The magnets of a small outer-rotor motor need a ring around them that holds them and closes their magnetic circuit. Depths in mm are measured from the motor's output face, which an arm plate covers.
- Hub: a flange Ø47.9 reaches to depth 1.5, then a spigot Ø46.55 to depth 4.0. The ring must stay on it concentrically at 0.45 N·m and 2,700 rpm, cold or at 90 °C. The hub is aluminium.
- 28 magnets, 8 long, from depth 4.3 to 12.3, have their outer faces at radius 23.2 and are glued in. Each pole gives 25 µWb.
- Fixed body behind: a dust lip Ø47.6 starts at 12.6, and the full face at 13.3.
- The arm plate must not touch the ring.
- Outside limit Ø55; the surface is handled and exposed to room air.
- Quantity: 1,500 a year.

Because the ring is part of the magnetic circuit, it has to be steel. S355 tube is turned in two chuckings and coated black outside, with the bores left bare for fit and glue.

Half of each pole's flux runs round the wall. With a Ø46.5 bore and Ø49 outside, the wall is 1.25 mm, and 12.5 µWb over 1.25 × 8 mm gives 1.25 T. That leaves some margin for leakage.

The same bore serves hub and magnets. It is 0.05 mm smaller than the spigot, a press fit that tightens when warm because aluminium grows more than steel. The magnets get a 0.05 mm glue line.

Both ends are counterbored to Ø48. The front one takes the hub's flange with room for adhesive. The rear one, 0.5 deep, lets the dust lip reach in with 0.2 mm radial clearance. The ring starts at depth 0.25, behind the arm plate, and ends at 12.8, 0.5 short of the fixed body.

The model, in CadQuery:

```python
"""Rotor ring."""

import cadquery as cq

OUTER_R = 24.5
ROTOR_END_Z = 12.8
LEAD_IN = 0.3
EDGE = 0.1
FLANGE_Z = 1.5
RING_FRONT_Z = 0.25
RING_BORE_R = 23.25
RING_STEP_R, RING_STEP_Z = 24.0, 12.3  # the counterbore at each end

# The half section, from (radius, z) corners.
result = (
    cq.Workplane("XZ")
    .polyline([
        (RING_STEP_R, RING_FRONT_Z), (OUTER_R - LEAD_IN, RING_FRONT_Z), (OUTER_R, RING_FRONT_Z + LEAD_IN),
        (OUTER_R, ROTOR_END_Z - EDGE), (OUTER_R - EDGE, ROTOR_END_Z), (RING_STEP_R, ROTOR_END_Z), (RING_STEP_R, RING_STEP_Z),
        (RING_BORE_R, RING_STEP_Z), (RING_BORE_R, FLANGE_Z + LEAD_IN), (RING_BORE_R + LEAD_IN, FLANGE_Z), (RING_STEP_R, FLANGE_Z),
    ])
    .close()
    .revolve(360, (0, 0, 0), (0, 1, 0))
)
```
